A robot's front cabinet wall, of 220 mm radius, needs a raised cover for its camera and controls. Positions are from the robot's axis and the floor. The camera is 25 mm wide and 90 tall, centred 740 high, with its front 228 mm ahead of the axis and three lenses 25 mm apart. An acrylic window, 81.5 by 15.8 mm and 3 mm thick, is glued into the cover before it. A 22 mm power button goes 990 high, and two 10 mm person sensors about 800 high must watch the front and both sides. Each has a 100° field, and from 60° off straight ahead the sensors on the rear wall watch too. A control console closes the top along a plane 30° from upright, from 1,156 high at the cabinet to about 1,044 at the front. Stay behind the bumpers, 283 mm ahead. One per robot, 300 a year, wiped daily.

At 300 a year a hollow cover of this size is best thermoformed, here in ASA with a 3 mm wall. Its sides lean in by 15° and its rounded lower end by 3°, so it comes off the plug.

It is 228 mm wide where it meets the cabinet and stands about 31 mm out from it in the middle. At the upper front corners it stands up to about 42 mm out, 262 mm from the axis, which is still 21 mm behind the bumpers. At camera height its inside passes 2 to 3 mm ahead of the lenses. An upright slot of 82 by 16 mm leaves them a free view, and the window glued into it keeps the daily wiping out.

The person sensors sit 99 mm from the middle, on the front edges, which are rounded to 12 mm. There they look out about 25° to either side of straight ahead. With its 100° field each covers the front and reaches about 75° round to its own side, not the full 90°; the rear wall's sensors, which begin at 60°, take over from there. They sit about 300 mm further back, so the two fields meet only about 1.3 m to the side of the axis. Nearer in, a gap is left that neither sees, about 330 mm wide beside the cabinet and narrowing outward; whoever steps into it must first cross one of the fields.

The slanted top and the slot are routed after forming. The round holes, 22.3 and 10 mm, are drilled in a jig.

CAD program (build123d, mm):

```python
"""Nose."""

import functools
import math
from build123d import *

UP = (0, 0, 1)
BACK = (0, 1, 0)
LEFT = (1, 0, 0)
CUT = Mode.SUBTRACT


def on(frames, places):
    return [frame * place for frame in frames for place in places]


def pair(half, middle=0):
    return middle + half, middle - half


WALL = 3
NOSE_ROOT_Y, NOSE_HALF, NOSE_LOW, NOSE_KNEE = -187, 114, 520, 610
NOSE_SIDE_DRAFT, NOSE_LOW_DRAFT, NOSE_EDGE = 15, 3, 12
NOSE_ROWS = [(500, -230), (680, -232), (860, -238), (1040, -251), (1220, -268)]  # height, and the middle of the face there
CONSOLE_LEAN = 30
CONSOLE_T = 9
CONSOLE = Plane((0, -185, 1178), x_dir=LEFT, z_dir=(0, -math.cos(math.radians(CONSOLE_LEAN)), math.sin(math.radians(CONSOLE_LEAN))))
BUTTON_HOLE = 22.3
POWER_BUTTON_Z, CAMERA_Z, CAMERA_SLOT, PERSON_SENSOR = 990, 740, (82, 16), (99, 800)


def level(z):
    return Plane.XY.offset(z)


def front_plane(y):
    return Plane.XZ.offset(-y)


def barrel(d, z0, z1, places=(Pos(),), mode=Mode.ADD):
    with Locations(on(places, [Pos(0, 0, (z0 + z1) / 2)])):
        Cylinder(d / 2, abs(z1 - z0), mode=mode)


def holes(d, places, depth=40):
    barrel(d, 0.5, -depth, places, CUT)


def nose_outline(y, wall=0.0):
    """The nose seen from the front, at the depth y and so far inside its skin."""
    side, low = math.radians(NOSE_SIDE_DRAFT), math.radians(NOSE_LOW_DRAFT)
    half = NOSE_HALF + (y - NOSE_ROOT_Y) * math.tan(side) - wall / math.cos(side)
    drop = NOSE_KNEE - NOSE_LOW + (y - NOSE_ROOT_Y) * math.tan(low) - wall
    with BuildSketch(front_plane(y)) as shape:
        with BuildLine():
            Polyline((-half, NOSE_KNEE), (-half, 1200), (half, 1200), (half, NOSE_KNEE))
            EllipticalCenterArc((0, NOSE_KNEE), half, drop, 180, arc_size=180)
        make_face()
    return shape.sketch


def nose_crown(z, y):
    with BuildSketch(level(z)) as shape:
        with BuildLine():
            ThreePointArc((-140, y + 17), (0, y), (140, y + 17))
            Polyline((140, y + 17), (140, -140), (-140, -140), (-140, y + 17))
        make_face()
    return shape.sketch


@functools.cache
def nose_body(wall=0.0):
    with BuildPart() as nose:
        loft([nose_outline(NOSE_ROOT_Y + 25, wall), nose_outline(-275, wall)])
        loft([nose_crown(z, y + wall) for z, y in NOSE_ROWS], mode=Mode.INTERSECT)
        fillet([edge for edge in nose.edges() if edge.bounding_box().max.Y < -200 and edge.bounding_box().min.Z < 1100], NOSE_EDGE - wall)
    return nose.part


@functools.cache
def on_nose(x, z):
    point, normal = min(nose_body().find_intersection_points(Axis((x, -400, z), BACK)), key=lambda hit: hit[0].Y)
    return Plane(point, x_dir=Vector(UP).cross(normal), z_dir=normal).location


def camera_slot():
    with BuildSketch(front_plane(-220)) as slot:
        with Locations((0, CAMERA_Z)):
            SlotOverall(*CAMERA_SLOT, rotation=90)
    return slot.sketch


def person_sensors():
    return [on_nose(x, PERSON_SENSOR[1]) for x in pair(PERSON_SENSOR[0])]


with BuildPart() as nose:
    add(nose_body())
    split(bisect_by=CONSOLE.offset(-CONSOLE_T), keep=Keep.BOTTOM)
    split(bisect_by=front_plane(NOSE_ROOT_Y), keep=Keep.TOP)
    add(nose_body(WALL), mode=CUT)
    extrude(camera_slot(), 30, mode=CUT)
    holes(BUTTON_HOLE, [on_nose(0, POWER_BUTTON_Z)], 8)
    holes(10, person_sensors(), 8)

result = nose.part
```
